We need one part that grips a drone's arm tube at both ends. The tube is thin carbon, 20 mm outside with a 1 mm wall. At the hub it is held between two hinge cheeks, at the motor between two plates; in both places the flat faces are 28 mm apart with the tube midway. M3 through screws pull the faces together, 13 mm either side of the tube's axis.

At the hub, two gripping points 19 mm apart take 7.5 N m of bending from the rotor. The inner one is also the spread arm's stop: its end face lands on two pads of the hinge, 15.5 mm above the pivot on average, and pushes on them with about 480 N. The tube must not turn or creep either: it has a 2.1 mm cross hole at one gripping point at each end, square to the flat faces, for a 2 x 6 mm spring pin. Each drone has four gripping points per arm and six arms. That makes 960 grips a year, so keep them identical.

At this quantity the part should be a simple profile. It is half a clamp, cut from flat 6061 bar, faced to 6 mm and cross drilled in a jig. Two halves close on the tube with 0.6 mm between them, so the screws squeeze the tube before the halves meet.

Each half is 32 mm long and reaches 14 mm from the tube's axis to the flat face. The 3.2 mm screw holes at 13 mm keep 1.4 mm of metal on every side: to the bore, to the end and to both faces.

The bending gives 7.5 N m / 19 mm = 395 N at each gripping point. Over 20 x 6 mm of tube that is 3.3 MPa. The screws press harder: at 0.8 N m an M3 screw pulls about 0.8 / (0.2 x 0.003) = 1,330 N, so two put 2,660 N, or 22 MPa, on the tube. The gap won't stop them from crushing a thin wall, so set the driver to 0.8 N m, and try that first on an offcut of the tube, which must not crack.

The same pull holds the inner clamp in place as a stop. The pads push 9.5 mm above the tube's axis, so the upper screw takes most of it: 480 x (13 + 9.5) / 26 = 415 N along the tube. With half of the 395 N across the tube that makes 460 N. With friction of 0.2 the two flat faces hold 2 x 0.2 x 1,330 = 530 N at that screw.

A 2 mm hole through the 4 mm crown takes the spring pin, which reaches through the tube wall. Every half has it, used or not, so there is only one part to stock.

The model, in CadQuery:

```python
"""Tube clamp."""

import cadquery as cq

M3_CLOSE = 3.2
CLAMP_L, CLAMP_H, CLAMP_T, CLAMP_GAP, CLAMP_SCREW = 32, 14, 6, 0.6, 13
KEY_D = 2
ARM_D = 20


def half_clamp(length, height, thick):
    """Two of these close on an arm tube, with a gap between them that the screws draw on."""
    bore = cq.Workplane("XY").circle(ARM_D / 2).extrude(thick / 2, both=True)
    return (
        cq.Workplane("XY")
        .box(length, height - CLAMP_GAP / 2, thick)
        .translate((0, (height + CLAMP_GAP / 2) / 2, 0))
        .edges("|Z")
        .fillet(0.5)
        .cut(bore)
        .copyWorkplane(cq.Workplane("XZ"))
        .pushPoints([(CLAMP_SCREW, 0), (-CLAMP_SCREW, 0)])
        .hole(M3_CLOSE)
    )


result = (
    half_clamp(CLAMP_L, CLAMP_H, CLAMP_T)
    .copyWorkplane(cq.Workplane("XZ"))
    .pushPoints([(0, 0)])
    .hole(KEY_D)
)
```
